This housing joins a robot's lower arm to its rolling forearm. Origin on the elbow axis; X forward, Y left, Z up; mm.

- Elbow reducer, about Y: Ø120 spigot seated at y −67, eight M8 threads on Ø99, 10 mm dowel on Ø94. The lower arm starts at y −84; the reducer's case turns with it and reaches in to y −73, Ø130.
- Elbow motor, same axis, from the left: face at y −25, Ø80 spigot, four M6 on Ø100.
- Roll axis, along X at z 200: bearing Ø120 from x 126, gear Ø111 at x 96 to 108, ring nut Ø90 at x 89 to 96, seal Ø88 × 5 at x 81.5, tail plate against x 81.2 with two M4 on Ø108, front cap with seven M5 threads on Ø136.
- Roll drive, from behind: Ø32 eccentric sleeve at y −60.8, z 223, to x 118; gearbox on four M4, Ø52 round y −61.1, z 222.2.
- Harness plate: y −100, M4 at (x, z) 92, 200; 116, 200; 104, 180.
- Rubber stop saddle, 39° forward of vertical: slot 24.8 wide, 27 deep from y −82, M6 at radii 101 and 121.
- Peak elbow torque 830 N m.
- 2,000 yearly.

Two crossed bores 200 mm apart, with a motor pocket and a hollow neck between them, are a casting's job. At 2,000 a year I choose A356 in sand, on its side, with one core for the elbow and one for the roll casing, then heat-treat and mill it. Cast walls have 2° of draft and seats have 3 mm of stock or more.

A 42 mm thick wall separates motor face and reducer. The eight M8 screws go in from the motor's side before the motor does. At 24 kN each they hold 8 × 24 × 0.15 × 49.5 = 1430 N m by friction, against 830. The dowel sits in a radial slot, so the spigot alone centres.

The roll casing is 154 mm across. That leaves 17 mm round the bearing, enough for the cap's M5 screws, which pass through from behind.

The stop horn is cast on, 24 mm wide and 27 high. It fills the saddle's slot, so a blow goes into the casting and not the screws.

The part in CadQuery (millimetres):

```python
"""Elbow housing."""

import math
import cadquery as cq

ELBOW_UP = 200
STOCK, DRAFT = 3, 2  # machining stock and draft of the castings; the small radii round their pads and cores are not drawn
PLAY = 0.04
EDGE = 0.5
SLOT_END = 1  # room at each end of a slot in which a dowel only clocks a piece
MARK = 4  # zero marks: with a joint at zero, a gauge blade this thick drops into a notch on each side of it
PITCH = {3: 0.5, 4: 0.7, 5: 0.8, 6: 1, 8: 1.25, 10: 1.5, 12: 1.75, 16: 2}
CLEAR = {3: 3.4, 4: 4.5, 5: 5.5, 6: 6.6, 8: 9, 10: 11, 12: 13.5, 16: 18}
SINK = {3: 6.5, 4: 8, 5: 10, 6: 11, 8: 14, 10: 17.5, 12: 20, 16: 34}
PLANES = dict(X=cq.Plane.named("YZ"), Y=cq.Plane.named("ZX"), Z=cq.Plane.named("XY"))
SERVO_450 = dict(spigot=80, pcd=100, screw=6)
CHEEK_T = 42
MOTOR_SEAT = 6.6  # takes the motor's spigot and an O-ring that is squeezed by a fifth
ELBOW = dict(servo=SERVO_450, carrier=120, front=130, pcd=99, screw=8)
HARD_WASHERS = {8: (8.4, 15, 1.6), 10: (10.5, 18, 1.6)}
CARRIER_DOWEL_OUT = 16
ELBOW_MOTOR_Y, ELBOW_SEAM, ELBOW_R, ELBOW_LEFT = -25, -83, 88, 36
GEARHEAD_PCD = 52
ROLL_MOTOR_ANGLE = 160
SLEEVE_D = 32
SLEEVE_T = 3
SLEEVE_END = 118
ECCENTRIC = 0.8
ROLL_PINION, ROLL_GEAR = dict(module=1, teeth=21), dict(module=1, teeth=109)
ELBOW_STOP = dict(angle=39, inner=93, outer=129, horn=24)  # a cast horn between two radii
HORN_H = 27
BUFFER_HOLES = 20
CASING_R = 77
CASING_BACK = 78
CASING_FRONT = 140
CASING_SHELF = (62, 70)
ROLL_BEARING = (80, 120, 16)
TAIL_SEAL = (78, 88, 5)
TAIL_SEAL_X = 81.5
ROLL_ROOM_X = 92
ROLL_NUT = dict(outside=90, start=89)  # a ring nut that clamps a bearing's inner ring
HARNESS_ANGLE = 206
TAIL_PLATE_R = 46
TAIL_PLATE_X = 81.2
TAIL_PCD = 108
DOME_Y = -100
GUIDE_D = 54


def sign(way):
    return 1 if way[0] == "+" else -1


def axis_of(way):
    return PLANES[way[1]].zDir * sign(way)


def facing(way, at=(0, 0, 0), turn=0):
    """A place at a point, with its Z along way, turned about that Z."""
    return cq.Location(cq.Plane(at, PLANES[way[1]].xDir, axis_of(way))) * cq.Location((0, 0, 0), (0, 0, 1), turn)


def spots(place, *points):
    return [(place * cq.Location(p)).toTuple()[0] for p in points]


def circle(axis, centre, pcd, angles, first=0):
    """Points on a bolt circle; angles: a count, or a list."""
    angles = [360 * k / angles for k in range(angles)] if isinstance(angles, int) else angles
    return [spots(facing("+" + axis, centre, first + a), (pcd / 2, 0, 0))[0] for a in angles]


def spun(profile, way="+Z", at=(0, 0, 0)):
    """A turned body; profile: points (radius, height)."""
    across = PLANES[way[1]].xDir
    half = cq.Plane(at, across, across.cross(axis_of(way)))
    return cq.Workplane(half).polyline(profile).close().revolve(360, (0, 0, 0), (0, 1, 0))


def turned(profile, way, at):
    """The same round cutter at each of the points; way: the side that the tool comes from."""
    return [spun(profile, way, p).val() for p in at]


def tapped(way, at, m, depth=None, pitch=None):
    depth, pitch = depth or 2 * m, pitch or PITCH[m]
    r, core, deep = m / 2, round(20 * (m - pitch)) / 40, depth + 2 * pitch
    tip = deep + core * math.tan(math.radians(20))
    return turned([(0, 0.2), (r, 0.2), (r, -depth), (core, -depth), (core, -deep), (0, -tip)], way, at)


def grease_port(way, at, m=10, depth=9):
    return tapped(way, at, m, depth, 1)  # for a taper plug, M10 x 1 (DIN 906) or M6 x 1


def drilled(way, at, d, depth):
    r = d / 2
    return turned([(0, 0.2), (r, 0.2), (r, -depth), (0, -depth - r * math.tan(math.radians(20)))], way, at)


def sunk(way, at, d, height):
    """A counterbore or spot face; at: the middle of its floor."""
    return turned([(0, 0), (d / 2, 0), (d / 2, height), (0, height)], way, at)


def screw_holes(way, at, m, grip, height):
    return [sunk(way, at, SINK[m], height), drilled(way, at, CLEAR[m], grip + 1)]


def pocket(way, at, d, height):
    """A round pocket or face; at: the middle of its floor."""
    return sunk(way, [at], d, height)


def seat(way, at, d, height):
    """A fine bore with a lead-in; at: the middle of its floor."""
    r = d / 2
    return turned([(0, 0), (r, 0), (r, height - EDGE), (r + EDGE, height), (0, height)], way, [at])


def faced(way, value, rounds, height):
    """A flat of any outline, at that value of the way's axis."""
    return [slab(rounds, way[1], value, value + height * sign(way), draft=0).val()]


def dowel_slot(way, at, centre, width, depth):
    """A slot with fitting flanks; it points at the spigot or dowel that centres the piece."""
    along, k = (cq.Vector(*at) - cq.Vector(*centre)).normalized() * SLOT_END, "XYZ".index(way[1])
    ends = [(cq.Vector(*at) + along * side).toTuple() for side in (-1, 1)]
    return faced(way, at[k] - depth * sign(way), [(*p[:k], *p[k + 1:], width / 2) for p in ends], depth)


def zero_mark(way, value, start, end, height):
    return faced(way, value, [(*start, MARK / 2), (*end, MARK / 2)], height)


def tangents(rounds, grow=0):
    """For circles (a, b, radius; negative for a hollow), counter-clockwise: start, middle and end of the arc that a taut line leaves on each."""
    rounds = [(a, b, r + grow) for a, b, r in rounds]
    normals = [math.atan2(q[1] - p[1], q[0] - p[0]) - math.acos((p[2] - q[2]) / math.dist(p[:2], q[:2])) for p, q in zip(rounds, rounds[1:] + rounds[:1])]
    arcs = []
    for k, (a, b, r) in enumerate(rounds):
        swept = (normals[k] - normals[k - 1]) % math.tau - (math.tau if r < 0 else 0)
        arcs.append([(a + r * math.cos(t), b + r * math.sin(t)) for t in (normals[k - 1] + f * swept for f in (0, 0.5, 1))])
    return arcs


def outline(rounds, axis="Z", at=0, grow=0):
    """That line as a wire across the axis. a and b are the other two of x, y and z, in this order."""
    k = "XYZ".index(axis)
    arcs = [[cq.Vector(*p[:k], at, *p[k:]) for p in arc] for arc in tangents(rounds, grow)]
    return cq.Wire.assembleEdges([e for arc, after in zip(arcs, arcs[1:] + arcs[:1]) for e in (cq.Edge.makeThreePointArc(*arc), cq.Edge.makeLine(arc[2], after[0]))])


def oblong(a0, a1, b0, b1, r):
    return [(a1 - r, b0 + r, r), (a1 - r, b1 - r, r), (a0 + r, b1 - r, r), (a0 + r, b0 + r, r)]


def slab(rounds, axis, start, end, draft=DRAFT, edge=0):
    """An outline drawn along the axis with draft; edge rounds its far rim."""
    lean = abs(end - start) * math.tan(math.radians(draft))
    body = cq.Workplane(obj=cq.Solid.makeLoft([outline(rounds, axis, start), outline(rounds, axis, end, -lean)], True))
    return body.faces((">" if end > start else "<") + axis).edges().fillet(edge) if edge else body


def parted(rounds, axis, low, high, **shape):
    """Two slabs back to back on the parting at 0."""
    return slab(rounds, axis, 0, low, **shape).union(slab(rounds, axis, 0, high, **shape))


def wedged(shape, axis, low, high, pull, draft=DRAFT):
    """The shape between two values of the axis; both ends lean in from the parting, across the pull."""
    ends = [(low, high) if a == axis else (-1000, 1000) for a in "XYZ" if a != pull]
    return shape.intersect(parted(oblong(*ends[0], *ends[1], 12), pull, -230, 230, draft=draft))


def blended(first, second, radius):
    """Two bodies joined, with a fillet where they meet."""
    shells = [body.val().Shells()[0] for body in (first, second)]

    def shared(edge):
        point = cq.Vertex.makeVertex(*edge.positionAt(0.4).toTuple())
        return all(shell.distance(point) < 2e-3 for shell in shells)

    return first.union(second).edges().filter(shared).fillet(radius)


def centres(a, b):
    return a["module"] * (a["teeth"] + b["teeth"]) / 2


def tip_d(gear):
    return gear["module"] * (gear["teeth"] + 2)


BRACKET_HOLES = [(32, -7, 0), (32, 7, 0)]
ELBOW_MOTOR_AT = (0, ELBOW_MOTOR_Y, 0)
CARRIER_ANGLES = [side + a for side in (90, 270) for a in (-28.5, -9.5, 9.5, 28.5)]
ELBOW_BUFFER = facing("-Y", (0, ELBOW_SEAM + 1, 0), -ELBOW_STOP["angle"])
GEARHEAD_X = CASING_BACK - SLEEVE_T
GEARHEAD_AT, = circle("X", (GEARHEAD_X, 0, ELBOW_UP), 2 * centres(ROLL_PINION, ROLL_GEAR), [ROLL_MOTOR_ANGLE])
SLEEVE_AT = facing("+X", (0, *GEARHEAD_AT[1:]), ROLL_MOTOR_ANGLE) * cq.Location((0, -ECCENTRIC, 0))
ROLL_CAP_ANGLES, ROLL_CAP_PCD, ROLL_CAP_GRIP = [ROLL_MOTOR_ANGLE + 45 * k for k in range(1, 8)], 136, 36.5
TAIL_OUTLINE = [(0, TAIL_PCD / 2, 7), (0, 0, TAIL_PLATE_R), (0, -TAIL_PCD / 2, 7), (0, 0, TAIL_PLATE_R)]
TAIL_BOLTS = circle("X", (TAIL_PLATE_X, 0, ELBOW_UP), TAIL_PCD, 2, 90)
DOME_PLATE_BOLTS = [(92, DOME_Y, 200), (116, DOME_Y, 200), (104, DOME_Y, 180)]
ROLL_BRACKETS = [facing("-X", (CASING_BACK, 0, ELBOW_UP), -HARNESS_ANGLE - 21.5) * cq.Location((36, 0, 0)), facing("-X", (CASING_BACK, GUIDE_D / 2, ELBOW_UP - 4))]
ELBOW_CLIP = (-ELBOW_R + 2, 24, 0)
ELBOW_PLUGS = [(-ELBOW_R + 4, -46, 0), *circle("X", (CASING_BACK, 0, ELBOW_UP), TAIL_PCD, [48, 312])]  # elbow outlet; roll outlet and inlet


def motor_bolts(axis, at, servo, turn=0):
    return circle(axis, at, servo["pcd"], 4, 45 + turn)


def carrier_dowel(unit, place):
    return spots(place, *circle("Z", (0, 0, 0), unit["pcd"] - 5, [45]))


def carrier_side(unit, at, seam, hub_r):
    """What the casting that carries a joint's motor and the reducer's carrier is given."""
    on = lambda y: (at[0], y, at[2])
    face, servo, screw = at[1] - CHEEK_T, unit["servo"], unit["screw"]
    _, washer, thick = HARD_WASHERS[screw]
    deep = screw + 1 + thick
    bolts = circle("Y", on(at[1] - deep), unit["pcd"], CARRIER_ANGLES)
    return [pocket("+Y", at, servo["pcd"] + 26, 5), seat("+Y", on(at[1] - MOTOR_SEAT), servo["spigot"], MOTOR_SEAT), pocket("+Y", on(face - 4), 60, CHEEK_T),
            sunk("+Y", bolts, washer + 0.5, deep), drilled("+Y", bolts, CLEAR[screw], CHEEK_T - deep + STOCK + 2),
            tapped("+Y", motor_bolts("Y", at, servo), servo["screw"]), dowel_slot("-Y", *carrier_dowel(unit, facing("-Y", on(face))), on(face), screw + 2 + PLAY, CARRIER_DOWEL_OUT + 0.5),
            pocket("-Y", on(seam + 1), 2 * hub_r + 4, 5), pocket("-Y", on(face - 4), unit["front"] + 6, face - 4 - seam), seat("-Y", on(face), unit["carrier"], 4)]


def buffer_bolts(stop, z):
    return [((stop["inner"] + stop["outer"] + side * BUFFER_HOLES) / 2, 0, z) for side in (-1, 1)]


def horn(stop, place):
    half = stop["horn"] / 2 + STOCK + 1
    return slab(oblong(stop["inner"] - 1, stop["outer"] + 1, -half, half, 4), "Z", -5, HORN_H + STOCK).val().moved(place)


def horn_cuts(stop, place):
    """The face that the lower arm's stop sweeps, with the horn's flanks and top."""
    seen = lambda rounds: [(*spots(place, (a, b, 0))[0][::2], r) for a, b, r in rounds]
    y, half, reach = round(place.toTuple()[0][1], 6), stop["horn"] / 2, stop["outer"] + 12
    return [*[faced("-Y", y, seen(oblong(-20, reach, *across, 11)), HORN_H + STOCK + 1) for across in ((half, reach - 12), (12 - reach, -half))],
            faced("-Y", y - HORN_H, seen(oblong(stop["inner"] - 8, stop["outer"] + 8, -half - 8, half + 8, 11)), STOCK + 1), tapped("-Y", spots(place, *buffer_bolts(stop, HORN_H)), 6, 14)]


def on_roll(x):
    return (x, 0, ELBOW_UP)


ELBOW_CUTS = [*carrier_side(ELBOW, ELBOW_MOTOR_AT, ELBOW_SEAM, ELBOW_R),
              *horn_cuts(ELBOW_STOP, ELBOW_BUFFER), zero_mark("-Y", ELBOW_SEAM + 11, (0, 7 - ELBOW_R), (0, -2 - ELBOW_R), 11),
              faced("-Y", DOME_Y, oblong(66, 146, 136, 270, 12), 5), tapped("-Y", DOME_PLATE_BOLTS, 4),
              pocket("+X", on_roll(CASING_FRONT), 2 * CASING_R + 8, 9), seat("+X", on_roll(CASING_FRONT - ROLL_BEARING[2] + 2), ROLL_BEARING[1], ROLL_BEARING[2] - 2),
              pocket("+X", on_roll(ROLL_ROOM_X), tip_d(ROLL_GEAR) + 2, 36), pocket("+X", on_roll(ROLL_NUT["start"] - 1), ROLL_NUT["outside"] + 2, 5), pocket("+X", on_roll(CASING_BACK - 7), TAIL_SEAL[1] - 4, 18),
              faced("-X", CASING_BACK, oblong(-112, 86, ELBOW_UP - CASING_R - 1, ELBOW_UP + 86, 12), 9),
              faced("-X", TAIL_PLATE_X, [(y, z + ELBOW_UP, r + 0.3) for y, z, r in TAIL_OUTLINE], 4), tapped("-X", TAIL_BOLTS, 4, 6.5),
              seat("-X", on_roll(TAIL_SEAL_X + TAIL_SEAL[2]), TAIL_SEAL[1], TAIL_SEAL_X + TAIL_SEAL[2] - TAIL_PLATE_X),
              seat("-X", *spots(SLEEVE_AT, (0, 0, SLEEVE_END + 5)), SLEEVE_D, SLEEVE_END + 5 - CASING_BACK),
              tapped("-X", circle("X", (CASING_BACK, *GEARHEAD_AT[1:]), GEARHEAD_PCD, 4, ROLL_MOTOR_ANGLE + 45) + [p for b in ROLL_BRACKETS for p in spots(b, *BRACKET_HOLES)], 4),
              *screw_holes("-X", circle("X", on_roll(CASING_FRONT - ROLL_CAP_GRIP), ROLL_CAP_PCD, ROLL_CAP_ANGLES), 5, ROLL_CAP_GRIP, CASING_FRONT - ROLL_CAP_GRIP - CASING_BACK),
              sunk("-X", ELBOW_PLUGS[:1], 18, 6), grease_port("-X", ELBOW_PLUGS), drilled("-X", ELBOW_PLUGS[:1], 5, 58), drilled("-X", ELBOW_PLUGS[1:], 9, 15),
              sunk("-X", [ELBOW_CLIP], 34, 5), tapped("-X", [ELBOW_CLIP], 5)]


def elbow_skin():
    side = [(0, 0, ELBOW_R), (78, 96, 60), (120, 186, 18), (98, 186, 18), (58, 134, -22)]
    barrel = spun([(0, CASING_BACK - 6), (CASING_R, CASING_BACK - 6), (CASING_R, CASING_FRONT + 6), (0, CASING_FRONT + 6)], "+X", on_roll(0)).faces("<X").edges().fillet(10)
    casing = wedged(barrel, "X", CASING_BACK - 5, CASING_FRONT + 5, "Y")
    pad = slab(oblong(CASING_BACK - 7, 134, 140, 260, 12), "Y", 0, DOME_Y - STOCK, edge=5)
    neck = slab(side, "Y", 0, ELBOW_LEFT, edge=9).union(slab(side, "Y", 0, ELBOW_SEAM + 1 - STOCK, edge=6))
    shelf = slab(oblong(CASING_BACK + 3, CASING_FRONT - 4, ELBOW_UP + 20, ELBOW_UP + CASING_SHELF[1], 9), "Y", 0, CASING_SHELF[0], edge=6)
    return blended(neck, casing, 6).union(pad).union(shelf).union(horn(ELBOW_STOP, ELBOW_BUFFER))


def elbow_rooms():
    """The motor's pocket with the hollow of the neck, and the cored bore of the roll casing."""
    face, core_r = ELBOW_MOTOR_Y - CHEEK_T - STOCK, ELBOW["carrier"] / 2 - STOCK
    barrel = spun([(0, -110), (core_r - 1, -110), (core_r, face), (26, face), (27, ELBOW_MOTOR_Y + STOCK), (68, ELBOW_MOTOR_Y + STOCK), (70, ELBOW_LEFT), (69, ELBOW_LEFT + 30), (0, ELBOW_LEFT + 30)], "+Y")
    barrel = barrel.edges(cq.selectors.RadiusNthSelector(-3)).fillet(4)
    neck = slab([(40, 30, 20), (76, 34, 20), (106, 98, 18), (40, 74, 18)], "Y", ELBOW_MOTOR_Y + 6, ELBOW_LEFT - 10, edge=6)
    deep = slab([(90, 56, 12), (106, 98, 14), (56, 82, 12)], "Y", 0, ELBOW_SEAM + 20, edge=6)
    casing = spun([(0, 40), (38, 41), (39, ROLL_ROOM_X + STOCK), (52, ROLL_ROOM_X + STOCK), (54, CASING_FRONT + 40), (0, CASING_FRONT + 42)], "+X", on_roll(0))
    casing = casing.edges(cq.selectors.RadiusNthSelector(-2)).fillet(3)
    return [barrel.union(neck).union(deep), casing]


elbow = elbow_skin()
for room in elbow_rooms():
    elbow = elbow.cut(room)
for tools in ELBOW_CUTS:
    elbow = elbow.cut(cq.Workplane().newObject(tools), clean=False)

result = elbow
```
